Design the spring element of a six-axis force sensor that carries a robot's tool plate. z = 0 is its seat in the tool housing.

The housing holds it in a 59 mm bore, on a seat that starts at Ø48, by six M2.5 cap screws on Ø53.4 from 30°, in threads for 5 mm of screw. A Ø2.5 pin at 180° on the same circle stands 3 mm out of the seat. Over your piece the tool plate's underside is at z 8, with a centring recess Ø24, 2 deep. Three M4 screws on Ø15, from 60°, come 6.9 mm into your piece; three Ø3 pins on Ø17, from 0°, come 5 mm.

Strain gauges will be bonded to the flat face at z = 0. A tilt of 10 N m should give them at least 800 microstrain. Peaks in work are 12 N m, and a crash may reach 26. The sensor also reads forces up to 30 N. Yearly need: 2,000.

The gauges want strain and the crash wants strength, which calls for a strong aluminium: 7075-T6, yielding near 500 MPa.

Three spokes join a hub to a rim. Each is 6 mm wide, 5 mm thick and 10.5 mm long. In a tilt of 12 N m the worst spoke carries about 8 N m, of which 2.45 N m bends it at the hub: 2,450 / 25 mm³ = 98 MPa. At 10 N m that is about 1,100 microstrain at the hub's edge, or 920 with the rounded corners, which make the spoke 7.4 mm wide there, and at 26 N m 210 MPa. The bending falls to nothing 5.7 mm further out, so the gauges must sit close to the hub: centred 1 mm out, where the spoke is 6.3 mm wide, they see 1,690 N mm / 26.4 mm³ = 64 MPa, or about 890 microstrain. That is in a tilt in line with a spoke. In a tilt square to one, the other two carry the load, and their gauges see only 890 × cos 30° = 770, which misses the 800. The spokes must be narrowed to 5.5 mm: 1 mm out they are then 5.9 mm wide, which gives 770 × 6.3 / 5.9 = 820 microstrain, and the crash 230 MPa. A straight push of 30 N gives them only about 22 microstrain, the price of surviving the tilt.

The disc is turned, and its three windows are milled with 3.3 mm corners, which ease the spoke roots. The underside stays flat for the gauges.

The hub rises to z 10 and centres the tool plate at Ø23.96. Its pin holes take the twist, so the M4 screws only clamp. The rim is Ø58.92, with holes for the screws and the housing's pin.

The model, in CadQuery:

```python
"""Sensor flexure. Three spokes carry the tool plate: 100 MPa at a wrist's peak torque, 210 at 26 N m, more than its brake holds"""

from math import radians, tan
import cadquery as cq

LEAD_IN = 0.5
SLIP = 0.04  # play of a spigot in its bore
CLEARANCE = {2: 2.4, 2.5: 2.9, 3: 3.4, 4: 4.5, 5: 5.5, 6: 6.6}
KEY_PIN = (2.5, 6, 2.5)  # diameter, length, below the end of a collar; it clocks each connection
KEY_SLOT = (KEY_PIN[0] + 0.02, KEY_PIN[2] + 0.5)  # wide, deep to the centre of its round end

TOOL_ROOM = 48
FLEXURE_D = 59
FLEXURE_RIM = FLEXURE_D - 2 * SLIP
FLEXURE_THICK = 5
FLEXURE_CIRCLE = 53.4
FLEXURE_KEY = 180  # angle of the pin that clocks the flexure
FLEXURE_HUB = 24
FLEXURE_SPOKE = 6
FLEXURE_PILOT = 1.5
HUB_CIRCLE = 15
HUB_PIN = (3, 8, 3)  # diameter, length, length in the tool plate
HUB_PIN_CIRCLE = 17
FLEXURE_TOP = FLEXURE_THICK + 3.5 + FLEXURE_PILOT


def blind_hole(d, depth, drill_d, drill_depth):
    """A tapped or reamed hole from z = 0 downward, with the drilled hole beyond it."""
    point = drill_d / 2 / tan(radians(59))
    return (
        cq.Workplane("XZ")
        .polyline([
            (0, -drill_depth - point), (drill_d / 2, -drill_depth), (drill_d / 2, -depth),
            (d / 2, -depth), (d / 2, 1), (0, 1),
        ])
        .close()
        .revolve(360, (0, 0), (0, 1))
    )


def hub_pin_hole(reach):
    """Diameters and depths, reamed and drilled; the pins carry the torque of axis 6."""
    return HUB_PIN[0] + 0.02, reach + 0.1, HUB_PIN[0] - 0.2, reach + 0.7


def flexure_windows():
    section = (
        cq.Sketch()
        .circle(TOOL_ROOM / 2 - 0.5)
        .circle(FLEXURE_HUB / 2 + 1, mode="s")
        .parray(TOOL_ROOM / 4, 0, 360, 3)
        .rect(TOOL_ROOM / 2, FLEXURE_SPOKE, mode="s")
        .reset()
    )
    return cq.Workplane("XY").placeSketch(section).extrude(FLEXURE_THICK).edges("|Z").fillet(3.3)


pin_hole = blind_hole(*hub_pin_hole(HUB_PIN[1] - HUB_PIN[2])).val()
pin_holes = (
    cq.Workplane("XY", origin=(0, 0, FLEXURE_TOP))
    .polarArray(HUB_PIN_CIRCLE / 2, 0, 360, 3)
    .eachpoint(lambda loc: pin_hole.moved(loc), True)
)

flexure = (
    cq.Workplane("XY")
    .circle(FLEXURE_RIM / 2)
    .extrude(FLEXURE_THICK)
    .faces("<Z").edges().chamfer(LEAD_IN)
    .faces(">Z").workplane(origin=(0, 0, 0))
    .circle((FLEXURE_HUB - SLIP) / 2)
    .extrude(FLEXURE_TOP - FLEXURE_THICK)
    .faces(">Z").edges().chamfer(LEAD_IN)
    .cut(flexure_windows())
    .cut(pin_holes)
)

result = (
    flexure.faces(">Z").workplane(origin=(0, 0, 0))
    .polarArray(HUB_CIRCLE / 2, 60, 360, 3).hole(4)
    .polarArray(FLEXURE_CIRCLE / 2, 30, 360, 6).hole(CLEARANCE[2.5])
    .polarArray(FLEXURE_CIRCLE / 2, FLEXURE_KEY, 360, 1).hole(KEY_SLOT[0])
)
```
